A robot's shoulder needs a link from a roll joint to a bend joint at right angles. Datum: the centre of the roll joint's ring, z along its axis, x toward the side on which the link passes.

- Roll output: an 80 h7 flange, face at z = 24. Bend output: the same flange, face at x = 78, on an axis along x at z = 152.
- Each takes ten M4 screws and a 3 mm dowel on a 57 circle. The screws stand 30° apart, with the two places at ±y left out. The dowel stands 15° from +x toward +y on the roll output, and 15° from +z toward -y on the bend output. Drivers reach them from outside the joints.
- Round each flange the gear's fixed body, 90 in diameter, ends 5 short of the face. Its 115 flange and screw heads end 12 short. A felt ring 3 thick lies on the body round the flange, and this link squeezes it to 2.5. In the middle of each face stands a hub, 21 across and 5 high with the mouth that lets the cable out.
- The next link swings ±115° about the bend axis: keep free all above z = 56 with x below 50, and all above z = 82 with x below 74.
- A 5 mm cable runs inside from axis to axis and is fitted by hand.
- Peak moment 137 N m. Both rings are 124 across; they end at z = 4 and x = 74.
- 120 a year, in full view.

The link is a hollow elbow with two precise seats. At 120 a year I sand-cast it in A356 with one core, treat it to T6 and mill the joint ends, the recess for the cover and the screw faces. The faces of the inner corner draft 1.5°.

The foot rises to z = 55, the plate stands beyond x = 76 with a boss of 1.5 mm round the joint, and a radius of 25 mm joins the two. That leaves the corner open for the swinging link. Each seat has an 80 mm pilot and a 6.5 mm wall under the screw heads. A 70 mm well from above reaches the roll joint's screws.

The plate is open on its outer side so that the cable can be laid in and clipped. That opening weakens it, so solid flanks run past it from 34 mm either side of the middle. Each is 28 mm wide and 21.6 mm deep: 137 000 / (2 × 28 × 21.6² / 6) = 31.5 MPa, and up to three times that, about 95 MPa, at the edges of the cover's screw holes, against a yield of about 165.

The part in build123d (millimetres):

```python
"""Shoulder bracket."""

import math
from collections import namedtuple
from functools import cache
from types import SimpleNamespace as Sizes
from build123d import *

UPPER_ARM = FOREARM = 300
RING_W = 9
RING_WALL = 2
FACE = RING_W / 2  # a link ends this far from the ring's centre
ROLL_SEAT = -1  # a roll joint's seat, from its ring's centre
FIT = 0.02
OUTPUT_FLANGE = 4
HUB_H = 4
SEAL_GAP = 2.5
MOUTH_SEAT = 1.5
STANDOFF = 9
SPIDER = Sizes(t=6, hub=24, arm=7, blend=3, recess=1.5, recess_d=41)  # carries the cable tube's rear bearing
DRIVE_BOARD = Sizes(name="Drive board", d=56, motor=22.5, link=24.5, through=16.8, plug=0, high=2.5)
SHOULDER_BOARD = Sizes(name="Shoulder drive board", d=76, motor=30, link=33, through=20, plug=8.5, high=4.5)
ENCODER = Sizes(d=32, w=3, behind=0.5, between=2, tongue=1.2, track=25, screw=5)  # the rings' tracks face each other across the reader's tongue
DOWEL_D = 3
GEAR_EFFICIENCY = 0.7


def joint_size(**sizes):
    """One size of joint, with the stations along its axis."""
    m = Sizes(**sizes)
    m.input_z = m.out_z + 1 - m.length
    m.flange_d, m.flange_z = m.out_d + 4, m.out_z + OUTPUT_FLANGE
    m.tube_d, m.tube_seat = m.tube.d, m.tube.bearing[0]
    m.mouth_d, m.hub_d, m.wall_z = m.tube_d + 4, m.tube_d + 8, m.flange_z + m.bolt_wall
    m.shaft_bore = m.tube_d + 0.8
    m.mouth_z = m.flange_z + HUB_H - MOUTH_SEAT
    m.pilot_d, m.nose_d = m.body + 4, m.ring_d - 2 * RING_WALL
    m.collar_z = m.input_z - m.rotor_hub
    m.rotor_z = m.collar_z + 0.8
    m.stack_z = m.rotor_z + 2
    m.floor_z = m.collar_z - 3.5
    m.race_z = m.floor_z - m.bearing[2]
    m.brake_z = m.race_z - m.wave.high
    m.back_z = m.brake_z - m.brake_l
    m.flats_z, m.spider_z = m.brake_z - 1, m.back_z - STANDOFF
    m.board_z = m.spider_z - SPIDER.t
    m.sleeve_z = m.back_z - ENCODER.behind - ENCODER.w
    m.slow_ring_z = m.sleeve_z - ENCODER.between - ENCODER.w
    m.lead_r, m.lead_way = (m.motor_d + m.gap_d) / 4, 3 * m.lead_d + 0.5
    m.rated = min(m.gear_torque, round(m.torque * m.ratio * GEAR_EFFICIENCY))  # the peak is the drive board's current limit
    return m


LARGE_TUBE = Sizes(name="Large", d=13, bore=10, bearing_no="6701", bearing=(12, 18, 4), grams=(1, 2))
SMALL_TUBE = Sizes(name="Small", d=9, bore=6.5, bearing_no="MR128", bearing=(8, 12, 3.5), grams=(0.4, 0.7))
SIZE_25 = joint_size(
    size=25, ring_d=124, bend_seat=-17, bolt_wall=6.5, rotor_hub=16.5, tube=LARGE_TUBE, board=SHOULDER_BOARD, lead_d=2, flats=18, cap_d=70,
    ratio=80, gear_torque=82, peak=137, od=115, flange_t=9, pcd=102, n=12, screw=4, screw_l=20, body=90, depth=27.5, length=55.5, bore=29, shaft=35,
    out_z=21, out_d=76, out_pcd=57, out_n=12, out_screw_l=16, input_d=42, input_pcd=35.5, input_screw_l=20, gear_grams=(1428, 420, 200),
    motor_d=85, stack=13, motor_l=24, gap_d=63, rotor_bore=51, rim=2.2, torque=1.4, motor_grams=(164, 168, 120),
    bearing_no=6804, bearing=(20, 32, 7), wave=Sizes(od=31.6, bore=26.4, t=0.4, high=1.6, free=2.5, newtons=50),
    brake_d=76, brake_l=17, brake_pcd=66, brake_torque=2, brake_grams=(388, 17))
SIZE_17 = joint_size(
    size=17, ring_d=102, bend_seat=-16, bolt_wall=4, rotor_hub=12.5, tube=LARGE_TUBE, board=DRIVE_BOARD, lead_d=1.5, flats=16, cap_d=50,
    ratio=100, gear_torque=31, peak=54, od=84, flange_t=7, pcd=74, n=12, screw=3, screw_l=16, body=64, depth=28.5, length=56.5, bore=19, shaft=24,
    out_z=20, out_d=54, out_pcd=40, out_n=12, out_screw_l=12, input_d=32, input_pcd=25.5, input_screw_l=16, gear_grams=(680, 200, 120),
    motor_d=60, stack=10, motor_l=19, gap_d=43, rotor_bore=33, rim=1.8, torque=0.5, motor_grams=(68, 70, 54),
    bearing_no=6803, bearing=(17, 26, 5), wave=Sizes(od=25.6, bore=21.4, t=0.3, high=1.4, free=2.5, newtons=40),
    brake_d=54, brake_l=13, brake_pcd=42, brake_torque=0.8, brake_grams=(135, 15))
SIZE_14 = joint_size(
    size=14, ring_d=90, bend_seat=-8, bolt_wall=4, rotor_hub=13, tube=SMALL_TUBE, board=DRIVE_BOARD, lead_d=1.5, flats=11.2, cap_d=None,
    ratio=100, gear_torque=10, peak=28, od=74, flange_t=7, pcd=64, n=8, screw=3, screw_l=16, body=54, depth=26, length=52.5, bore=14, shaft=18,
    out_z=19, out_d=45, out_pcd=34, out_n=8, out_screw_l=12, input_d=27, input_pcd=20.5, input_screw_l=16, gear_grams=(483, 142, 74),
    motor_d=50, stack=8, motor_l=16, gap_d=35, rotor_bore=26, rim=1.6, torque=0.25, motor_grams=(40, 43, 33),
    bearing_no=6801, bearing=(12, 21, 5), wave=Sizes(od=20.6, bore=17, t=0.25, high=1.2, free=1.9, newtons=25),
    brake_d=54, brake_l=13, brake_pcd=42, brake_torque=0.3, brake_grams=(135, 15))
CAST_WALL = 4.5
SEAM = 0.4
DRAFT = 1.5
SHOULDER_POD = Sizes(
    name="Shoulder pod", bend=70, roll=147, bend_size=SIZE_25, roll_size=SIZE_17, crest=True, cheeks=(43, 35, 70, 84), bed=Rot(0, 0, 0),
    rows=((62, 63, 46, -62, 62, 0), (57, 66, 22, -64, 64, -3), (53, 72, -11, -66, 67, -6), (52, 80, -50, -52, 69, -5), (51, 89, -77, -16, 68, -1),
          (51, 99, -82, 30, 61, 1), (51, 109, -68, 70, 54, -4), (51, 120, -54, 99, 51, -2), (51, 131, -51, 123, 51, 0)),
    seam=((32, -130, 0), (32, 82, 45), (-130, 98, 0)),
    screws=(((-72, 33, 27), (30, 38.5, 38.5), 15), ((-41, 54, -14), (30, 38, -38), 15)))
ELBOW_POD = Sizes(
    name="Elbow pod", bend=71, roll=133, bend_size=SIZE_17, roll_size=SIZE_17, crest=True, cheeks=None, bed=Rot(0, 0, 0),
    rows=((63, 52, 48, -53, 53, -1), (58, 55, 26, -60, 58, -6), (55, 61, -5, -66, 66, -10), (53, 69, -43, -56, 71, -8), (53, 77, -72, -23, 72, -4),
          (53, 87, -81, 21, 68, 1), (53, 96, -73, 60, 60, 0), (52, 107, -59, 88, 54, -2), (51, 117, -52, 110, 52, 0)),
    seam=((32, -130, 0), (32, 82, 45), (-130, 98, 0)),
    screws=(((-70, 35, 27), (30, 33, 33), 15), ((-50, 39, -33), (30, 33, -33), 15)))
LUG_D = 10
SHOULDER_BRACKET = Sizes(
    name="Shoulder bracket", roll_size=SIZE_25, bend_size=SIZE_25, height=152, offset=SHOULDER_POD.bend, inner=(55, 0, 25), hollow_from=-70, collar=4,
    rows=((FACE, 62, 1, 62), (15, 62, 6, 65), (30, 62, 21, 74), (50, 62, 52, 90), (75, 62, 86, 104), (105, 62, 100, 110), (152, 62, 102, 111), (185, 62, 102, 110), (218, 62, 101, 106)),
    lid=(100, 99), lid_screws=((38, 184), (38, 111)), ribs=(34, 36), clip=(96, 113), harness=5)
UPPER_BRACKET = Sizes(
    name="Upper arm bracket", roll_size=SIZE_17, bend_size=SIZE_17, height=UPPER_ARM - SHOULDER_POD.roll, offset=ELBOW_POD.bend, inner=(41, 18, 22), hollow_from=12, collar=0,
    rows=((FACE, 51, 1, 51), (14, 51, 12, 56), (26, 51, 33, 67), (47, 51, 69, 88), (65, 51, 86, 99), (90, 51, 95, 104), (120, 51, 97, 106), (153, 51, 98, 106), (180, 51, 98, 105), (208, 51, 96, 101)),
    lid=(88, 94), lid_screws=((28, 176), (11.5, 96)), ribs=(26, 56), clip=(91, 112), harness=5)
FORE_BRACKET = Sizes(
    name="Forearm bracket", roll_size=SIZE_17, bend_size=SIZE_14, height=FOREARM - ELBOW_POD.roll, offset=83, inner=(41, 18, 42), hollow_from=12, collar=0,
    rows=((FACE, 51, 1, 51), (14, 51, 4, 54), (26, 51, 16, 64), (41, 50, 48, 85), (60, 49, 84, 104), (83, 48, 104, 114), (111, 47, 109, 117), (140, 46, 110, 118), (167, 45, 110, 118), (192, 45, 110, 117), (216, 45, 109, 114)),
    lid=(104, 108), lid_screws=((24, 190), (28, 114)), ribs=None, clip=(105, 122), harness=5)
BRACKETS = (SHOULDER_BRACKET, UPPER_BRACKET, FORE_BRACKET)
CLIP = Sizes(w=10, t=1.2, screw=8, end=13)  # a nylon P-clip; screw and end count from the cable's side
PLATE_BOSS, BOSS_STEP, LID_RIM, LID_LEDGE, LID_CORNER = 1.5, 0.8, 3, 4.2, 8
INNER_EDGE, END_EDGE = 2, 1.5  # the radii round a bracket's inner face and over its plate's round end
CUT = Mode.SUBTRACT
PITCH = {2: 0.4, 2.5: 0.45, 3: 0.5, 4: 0.7, 5: 0.8, 6: 1, 8: 1.25, 10: 1.5}
CLEAR = {2: 2.4, 2.5: 2.9, 3: 3.4, 4: 4.5, 5: 5.5, 6: 6.6, 8: 9}
Drill = namedtuple("Drill", "at along d depth tap thread ream sink pitch", defaults=(0, 0, 0, 0, 0))


def sin(degrees):
    return math.sin(math.radians(degrees))


def cos(degrees):
    return math.cos(math.radians(degrees))


def tan(degrees):
    return math.tan(math.radians(degrees))


def circle_of(pcd, count, first=0):
    return [(pcd / 2 * cos(first + k * 360 / count), pcd / 2 * sin(first + k * 360 / count)) for k in range(count)]


def along_x(x=0, y=0, z=0):
    """The frame of a bend joint."""
    return Plane((x, y, z), (0, 0, 1), (1, 0, 0))


def facing(at, way):
    return Plane(Vector(at), z_dir=Vector(way))


def rod(d, low, high, at=Plane.XY):
    return Solid.make_cylinder(d / 2, high - low, at.offset(low))


def block(x0, x1, y0, y1, z0, z1):
    return Solid.make_box(x1 - x0, y1 - y0, z1 - z0, Plane((x0, y0, z0)))


def half_section(outline):
    """The sketch of a round piece, from its (diameter, z) outline."""
    return Face(Wire.make_polygon([(d / 2, 0, z) for d, z in outline]))


def turned(outline, at=Plane.XY):
    return Solid.revolve(half_section(outline), 360, Axis.Z).moved(at.location)


def rounded(corners, at=Plane.XY):
    """A face from its corners (u, v, radius)."""
    face = Face(Wire.make_polygon([c[:2] for c in corners]))
    for u, v, radius in corners:
        if radius:
            face = face.fillet_2d(radius, [face.vertices().sort_by_distance((u, v, 0))[0]])
    return face.moved(at.location)


def prism(face, way):
    return Solid.extrude(face, Vector(way))


def drafted(corners, lean, reach=120):
    """An outline in XZ drawn out both ways along y, shifting toward lean as it leaves the parting."""
    wire, shift = rounded(corners, Plane.XZ).outer_wire(), Vector(lean[0], 0, lean[1]) * reach * tan(DRAFT)
    return Solid.make_loft([wire.moved(Pos(shift + Vector(0, -reach, 0))), wire, wire.moved(Pos(shift + Vector(0, reach, 0)))], ruled=True)


def smoothed(rows):
    """A further row between each two, on a curve through their neighbours."""
    ends = [[2 * a - b for a, b in zip(*pair)] for pair in (rows[:2], rows[:-3:-1])]
    padded, out = [ends[0], *rows, ends[1]], []
    for p, q, r, s in zip(padded, padded[1:], padded[2:], padded[3:]):
        out += [q, [(9 * (b + c) - a - d) / 16 for a, b, c, d in zip(p, q, r, s)]]
    return [*out, rows[-1]]


def holes(frame, spots, z, d, depth, way=-1, **more):
    """Drilled holes from the level z of a frame; depth is to the drill's point."""
    return [Drill(frame.from_local_coords((x, y, z)), frame.z_dir * way, d, depth, **more) for x, y in spots]


def taps(frame, spots, z, size, thread, way=-1, through=False, fine=0):
    """Tapped holes; a blind one is drilled three pitches deeper than its thread."""
    pitch = fine or PITCH[size]
    core = round((size - pitch) * 20) / 20
    return holes(frame, spots, z, core, thread + (4 if through else 3) * pitch + 0.3 * core, way, tap=size, thread=thread + 2 * pitch * through, pitch=fine)


def bores(drills):
    """What the drills, taps, reamers and countersinks take away."""
    out = []
    for h in drills:
        full = h.depth - 0.3 * h.d
        wide, reach = (h.tap, h.thread) if h.tap else (h.ream, full - 0.5) if h.ream else (h.d, 0)
        mouth = [(h.sink, -0.2), (h.sink, 0), (wide, (h.sink - wide) / 2)] if h.sink else [(wide, -0.2)]
        step = [(wide, reach), (h.d, reach)] if reach else []
        out.append(turned([(0, -0.2), *mouth, *step, (h.d, full), (0, h.depth)], facing(h.at, h.along)))
    return out


def screw_ring(pcd, count, own):
    """Two screws of each ring hold the module together by itself; the others join it to a link."""
    return [spot for k, spot in enumerate(circle_of(pcd, count)) if (k % (count // 2) == count // 4) == own]


def bracket_named(name):
    return next(b for b in BRACKETS if b.name == name)


def bracket_seats(b):
    """Each joint's size, and the frame of its gear's seat."""
    return [(b.roll_size, Plane.XY.offset(ROLL_SEAT)), (b.bend_size, along_x(b.offset + b.bend_size.bend_seat, 0, b.height))]


def bracket_loft(rows):
    wires = []
    for z, half, edge, crown in smoothed(rows):
        back = Edge.make_three_point_arc((0, half, z), (-half, 0, z), (0, -half, z))
        front = Edge.make_spline([Vector(edge + (crown - edge) * sin(t), -half * cos(t), z) for t in range(0, 181, 15)], [Vector((crown - edge) * way * math.radians(15), 0, 0) for way in (1, -1)], parameters=list(range(13)), scale=False)
        wires.append(Wire([back, Edge.make_line((0, -half, z), (edge, -half, z)), front, Edge.make_line((edge, half, z), (0, half, z))]))
    return Solid.make_loft(wires)


def bracket_inside(b, wall=0.0):
    """The open corner in which the pod swings."""
    height, slope, radius = b.inner
    x, z = b.offset + FACE + PLATE_BOSS + wall, height - wall / cos(slope)
    return drafted([(-90, z - 90 * tan(slope), 0), (x, z + x * tan(slope), radius + wall), (x, 260, 0), (-90, 260, 0)], (1, -1))


def beyond_plate(b, radius):
    """What lies outside the plate's round end."""
    with BuildPart() as waste:
        add(block(-95, 140, -80, 80, b.height, 250))
        add(rod(2 * radius, -100, 145, along_x(0, 0, b.height)), mode=CUT)
    return waste.part


@cache
def bracket_skin(name):
    b = bracket_named(name)
    with BuildPart() as skin:
        add(bracket_loft(b.rows))
        add(bracket_inside(b), mode=CUT)
        fillet([edge for edge in skin.edges(Select.NEW) if edge.center().Z < b.rows[-1][0] - 1], INNER_EDGE)
        add(beyond_plate(b, b.bend_size.ring_d / 2 + 0.4), mode=CUT)
        fillet(skin.edges(Select.NEW).sort_by(Axis.X)[-1], END_EDGE)
        add(rod(b.bend_size.ring_d - 2 * BOSS_STEP, FACE, FACE + 6, along_x(b.offset, 0, b.height)))
    return skin.part


def lid_outline(b, inward=0.0):
    """The plate's cover, as a face on its ledge."""
    half, (start, ledge) = b.bend_size.ring_d / 2 - LID_RIM - inward, b.lid
    with BuildSketch() as outline:
        with BuildLine():
            FilletPolyline((half, b.height), (half, start + inward), (-half, start + inward), (-half, b.height), radius=max(LID_CORNER - inward, 2))
            ThreePointArc((-half, b.height), (0, b.height + half), (half, b.height))
        make_face()
    return outline.face().moved(Plane.YZ.offset(ledge).location)


def lid_screws(b):
    return [(side * y, z) for y, z in b.lid_screws for side in (-1, 1)]


def lid_opening(b):
    low, ledge = b.lid[0] + LID_LEDGE + 0.2, b.lid[1]
    return prism(lid_outline(b, LID_LEDGE).moved(Pos(-3, 0, 0)), (40, 0, 0)) & drafted([(ledge - 4, low, 0), (ledge + 32, low, 0), (ledge + 32, 260, 0), (ledge - 4, 260, 0)], (-1, 1))


def clip_seat(b):
    return Plane((b.clip[0] - b.harness / 2 - CLIP.t, 0, b.clip[1]), (0, 1, 0), (1, 0, 0))


def clip_screw(b):
    return clip_seat(b).shift_origin(clip_seat(b).origin + Vector(0, b.harness / 2 + CLIP.screw, 0))


def bracket_ribs(b, top):
    """They carry the plate's bending past its opening."""
    y, z = b.ribs
    return [block(b.offset - 25, top, *sorted((side * y, side * 80)), z, b.height + 10) for side in (-1, 1)]


@cache
def bracket_room(name, stock=0.0):
    """The hollow through which the cable runs from one joint to the next"""
    b = bracket_named(name)
    (roll, foot), (bend, plate) = bracket_seats(b)
    with BuildPart() as room:
        add(bracket_loft([(z + 4, half - 6, max(edge - 3, 1), crown - CAST_WALL - 1) for z, half, edge, crown in b.rows]))
        add([bracket_inside(b, CAST_WALL + 1), block(-90, b.hollow_from, -80, 80, -10, 250)], mode=CUT)
        add(beyond_plate(b, bend.ring_d / 2 - 5.6), mode=CUT)
        if b.ribs:
            add(bracket_ribs(b, 140), mode=CUT)
        add(lid_opening(b))
        if b.ribs:
            add(bracket_ribs(b, b.lid[1] + stock), mode=CUT)
        add([rod(roll.ring_d + 4, -10, roll.flange_t + roll.screw + 5, foot), rod(roll.body + 11, 0, roll.wall_z, foot), rod(roll.cap_d - 1, 0, roll.wall_z + stock, foot)], mode=CUT)
        add([rod(bend.body + 10, 0, bend.wall_z, plate), rod(bend.out_pcd + 9, 0, bend.wall_z + stock, plate)], mode=CUT)
        add([rod(LUG_D + 2, b.offset, b.lid[1] + stock, along_x(0, y, z)) for y, z in lid_screws(b)], mode=CUT)
        add(rod(LUG_D + 2, b.offset - clip_screw(b).origin.X, stock, clip_screw(b)), mode=CUT)
    return room.part


def gear_socket(m):
    """What a link on a gear's output leaves free: screw heads, gear, seal, and the H7 pilot of the output flange."""
    heads, seal = m.flange_t + m.screw + 0.5, m.out_z - 1 + SEAL_GAP
    return [(m.od + 2, 0), (m.od + 2, heads), (m.body + 2, heads), (m.body + 2, seal), (m.flange_d + 0.6, seal), (m.flange_d, seal + 0.3), (m.flange_d, m.flange_z), (m.hub_d + 1, m.flange_z), (m.hub_d + 1, m.wall_z)]


def dowel_spot(m):
    return circle_of(m.out_pcd, 1, 180 / m.out_n)


def output_holes(m, seat, z, depth, dowel_play=FIT):
    """The screw ring and the dowel on a gear's output, drilled from the gear's side."""
    return (holes(seat, screw_ring(m.out_pcd, m.out_n, False), z, CLEAR[m.screw], depth + 2, 1)
            + holes(seat, dowel_spot(m), z, DOWEL_D - 0.2, depth + 2.5, 1, ream=DOWEL_D + dowel_play, sink=DOWEL_D + 0.6))


def lid_taps(b):
    return taps(Plane.YZ, lid_screws(b), b.lid[1], 3, 6) + taps(clip_screw(b), [(0, 0)], 0, 4, 6.5)


b = SHOULDER_BRACKET

with BuildPart() as bracket:
    add(bracket_skin(b.name))
    add(bracket_room(b.name), mode=CUT)
    add(prism(lid_outline(b, -SEAM), (40, 0, 0)), mode=CUT)
    for m, seat in bracket_seats(b):
        add(turned([(0, 0), *gear_socket(m), (0, m.wall_z)], seat), mode=CUT)
    if b.collar:
        add(rod(2 * b.roll_size.ring_d, 0, FACE + b.collar) - rod(b.roll_size.ring_d - 2 * BOSS_STEP, 0, FACE + b.collar), mode=CUT)
    add(rod(b.roll_size.cap_d, ROLL_SEAT + b.roll_size.wall_z, 80), mode=CUT)  # way to the screws
    add(rod(m.out_pcd + 10, m.wall_z, m.wall_z + 5, seat), mode=CUT)  # seat of the plate's screws
    add(bores([h for m, seat in bracket_seats(b) for h in output_holes(m, seat, m.flange_z, m.bolt_wall)] + lid_taps(b)), mode=CUT)

result = bracket.part
```
